The kit needs a plain half-height block for rows and columns. Each car uses three, so 60,000 a year.
- 20 x 20 x 10 mm, two by two cells on a 10 mm grid.
- It plugs onto a neighbour at one side with one stud. The neighbour's sockets are 7.00 mm wide and 8.5 mm deep.
- It accepts studs 7.06 mm square and 7 mm long, with corners of 0.6 mm, on the cells' centre lines: from above, from below and from all four sides.
- Pupils push it together and pull it apart by hand, over and over. The grip must stay even from block to block.
- Used indoors.

With only 10 mm of height, a cell can't have a full socket from both faces. So I let two cells on one diagonal open upward and the other two downward, and give each a window in a different side. That way studs can enter from all six directions.

ABS suits the press fit: it shrinks little, and is tough enough for repeated plugging. Outer walls are 1.5 mm and dividers 1.2 mm. In each socket two pairs of narrow ribs on the dividers press a stud from above or below against the outer walls, with 0.06 mm of interference. The walls and dividers bend to take it up: the ribs stand only 0.9 mm proud, and 0.06 mm would squeeze them by 7%, past the yield of ABS. For these studs the tool can be trimmed at the ribs alone.

A stud from the side is gripped by nubs in the window and by the one rib next to it; the second rib on that divider only faces the stud's eased tip. The stud lies across the socket's draft, so at the first rib the interference grows from 0.05 mm near the socket's mouth to 0.15 mm near its floor. Up and down it has no ribs: the socket's floor and the 1.5 mm bar between window and mouth hold it, with 0.06 mm at the stud's root. So the ribs alone don't set this grip, and any trimming must be tried with studs from the side too.

Near the floor the wall and divider can hardly bend, and 0.15 mm is 17% of the rib's 0.9 mm. The rib may yield there, and the grip from the side slacken with use. This is still open: the pull must be measured on the first blocks, when new and after many pushes from the side. If it slackens, that one rib must be made lower; studs from above or below keep the socket's three others.

The block's own stud is 7.06 mm square, 7 mm long and hollow, with a tip eased over its last 2 mm so that it finds the socket. It stands beside one of the windows, where the wall behind it is closed. The mould needs four slides for the windows and the stud.

The part in build123d (millimetres):

```python
"""Aqua block."""

import functools
import math
from build123d import *

CELL = 10
WALL = 1.5
DIVIDER = 1.2
EDGE = 0.5
DRAFT = 0.5
INSIDE_ROUND, SMALL_ROUND = 0.7, 0.5  # inside corners: half a wall, and less at ribs and where a stud's corner passes
SOCKET = 7
SOCKET_DEPTH = CELL - WALL
RIBBED_REACH = (CELL - DIVIDER) / 2
RIB, RIB_SPREAD = 1.3, 1.5
STUD_PRESS = 0.06  # the tools hold studs and sockets to 0.015 each, as block systems do
STUD, STUD_LENGTH, STUD_HOLLOW, STUD_CORNER = SOCKET + STUD_PRESS, 7, 4.4, 0.6
STUD_TIP, STUD_EASE = 2, 5
WEST, EAST, SOUTH, NORTH, DOWN, UP = (-1, 0, 0), (1, 0, 0), (0, -1, 0), (0, 1, 0), (0, 0, -1), (0, 0, 1)
SIDES = (-1, 1)


def lean(depth, angle=DRAFT):
    return abs(depth) * math.tan(math.radians(angle))


def level(x, y, z0, z1):
    return Plane((x, y, z0), x_dir=EAST, z_dir=UP if z1 > z0 else DOWN)


def pad(x0, x1, y0, y1, z0, z1, mode=Mode.ADD, taper=DRAFT, r=0):
    """A rectangle drawn at z0 and extruded to z1; draft narrows it on the way."""
    with BuildSketch(level((x0 + x1) / 2, (y0 + y1) / 2, z0, z1)) as outline:
        if r:
            RectangleRounded(abs(x1 - x0), abs(y1 - y0), r)
        else:
            Rectangle(abs(x1 - x0), abs(y1 - y0))
    return extrude(outline.sketch, abs(z1 - z0), taper=taper, mode=mode)


def below_mouth(room, mouth):
    """The edges of a room that become inside corners."""
    return [edge for edge in room.edges() if abs(edge.center().Z - mouth) > 0.01]


def rounded_pocket(x0, x1, y0, y1, mouth, floor, r=INSIDE_ROUND, taper=DRAFT):
    """A drafted pocket with round inside corners."""
    with BuildPart() as room:
        pad(x0, x1, y0, y1, mouth, floor, taper=taper)
        fillet(below_mouth(room, mouth), r)
    add(room.part, mode=Mode.SUBTRACT)


def rounded_box(x0, x1, y0, y1, z0, z1):
    with BuildPart() as box:
        pad(x0, x1, y0, y1, z0, z1, taper=0)
        fillet(box.edges(), EDGE)
    return box.part


def facing(at, way):
    return Plane(at, x_dir=EAST if way[2] else Vector(UP).cross(Vector(way)), z_dir=way)


@functools.cache
def stud_shape(length, tip):
    """A hollow square stud with an eased tip."""
    with BuildPart() as peg:
        with BuildSketch():
            RectangleRounded(STUD, STUD, STUD_CORNER)
        extrude(amount=length - tip, taper=DRAFT)
        extrude(peg.faces().sort_by(Axis.Z)[-1], tip, taper=STUD_EASE * STUD_TIP / tip)
        rounded_pocket(-STUD_HOLLOW / 2, STUD_HOLLOW / 2, -STUD_HOLLOW / 2, STUD_HOLLOW / 2, length, 0, SMALL_ROUND)
    return peg.part


def stud(at, way, length=STUD_LENGTH, tip=STUD_TIP):
    add(facing(at, way).location * stud_shape(length, tip))


def reaches(ribbed):
    """How far a cell's room reaches to each side: to a ribbed divider, or to a plain wall."""
    return [sign * (RIBBED_REACH if side in ribbed else SOCKET / 2) for sign, side in zip(SIDES * 2, (WEST, EAST, SOUTH, NORTH))]


@functools.cache
def grip_rib(floor, mouth, reach):
    """One rib on the +x side of a socket; draft brings it to size at the mouth."""
    grow = lean(mouth - floor)
    with BuildPart() as rib:
        pad(SOCKET / 2 - grow, reach, -RIB / 2 - grow, RIB / 2 + grow, floor, mouth)
    return rib.part


def socket_ribs(x, y, ribbed, floor, mouth, reach=CELL / 2 - 0.2):
    """Two ribs on each ribbed side, which press a stud against the opposite one."""
    return [Pos(x, y) * Rot(0, 0, math.degrees(math.atan2(dy, dx))) * Pos(0, side * RIB_SPREAD) * grip_rib(floor, mouth, reach) for dx, dy, _ in ribbed for side in SIDES]


@functools.cache
def socket_room(ribbed, depth, way):
    """The room of one socket, from its mouth at z = 0 to its floor. Its corners are round, but for those at the window on the side way, where a stud comes in."""
    with BuildPart() as room:
        pad(*reaches(ribbed), 0, depth)
        fillet([edge for edge in below_mouth(room, 0) if not way or edge.center().dot(Vector(way)) < SOCKET / 2 - EDGE], SMALL_ROUND)
        add(socket_ribs(0, 0, ribbed, depth, 0), mode=Mode.SUBTRACT)
    return room.part


@functools.cache
def window_room(ribbed):
    """The way for a stud through a cell's side wall, with round nubs on the ribbed sides."""
    x0, x1, y0, y1 = reaches(ribbed)
    with BuildPart() as room:
        with BuildSketch():
            with Locations(((x0 + x1) / 2, (y0 + y1) / 2)):
                Rectangle(x1 - x0, y1 - y0)
            for dx, dy, _ in ribbed:
                with Locations([(dx * CELL / 2 + dy * s, dy * CELL / 2 + dx * s) for s in (-RIB_SPREAD, RIB_SPREAD)]):
                    RectangleRounded(CELL - SOCKET, RIB, EDGE, rotation=90 * dy, mode=Mode.SUBTRACT)
        extrude(amount=-WALL - 0.15)
    return room.part


def socket(x, y, mouth, depth, ribbed, way):
    return Pos(x, y, mouth) * socket_room(tuple(ribbed), depth, way)


def window(centre, way, ribbed):
    face = facing(Vector(centre) + Vector(way) * CELL / 2, way)
    seen = [(round(face.x_dir.dot(Vector(side))), round(face.y_dir.dot(Vector(side))), 0) for side in ribbed]
    return face.location * window_room(tuple(side for side in seen if any(side)))


BLOCK_CELLS = ((1, -1, SOUTH), (1, 1, EAST), (-1, 1, NORTH), (-1, -1, WEST))


@functools.cache
def block_body(open_on_top):
    """Two by two cells and one stud; the cells named open upward, the others downward."""
    sockets, windows = [], []
    for sx, sy, way in BLOCK_CELLS:
        x, y, ribbed = sx * CELL / 2, sy * CELL / 2, ((-sx, 0, 0), (0, -sy, 0))
        mouth, depth = (CELL, -SOCKET_DEPTH) if way in open_on_top else (0, SOCKET_DEPTH)
        sockets.append(socket(x, y, mouth, depth, ribbed, way))
        windows.append(window((x, y, CELL / 2), way, ribbed))
    with BuildPart() as body:
        add(rounded_box(-CELL, CELL, -CELL, CELL, 0, CELL))
        stud((-CELL, CELL / 2, CELL / 2), WEST)
        add(sockets, mode=Mode.SUBTRACT)
        add(windows, mode=Mode.SUBTRACT)
    return body.part


with BuildPart() as block:
    add(block_body((EAST, WEST)))

result = block.part
```
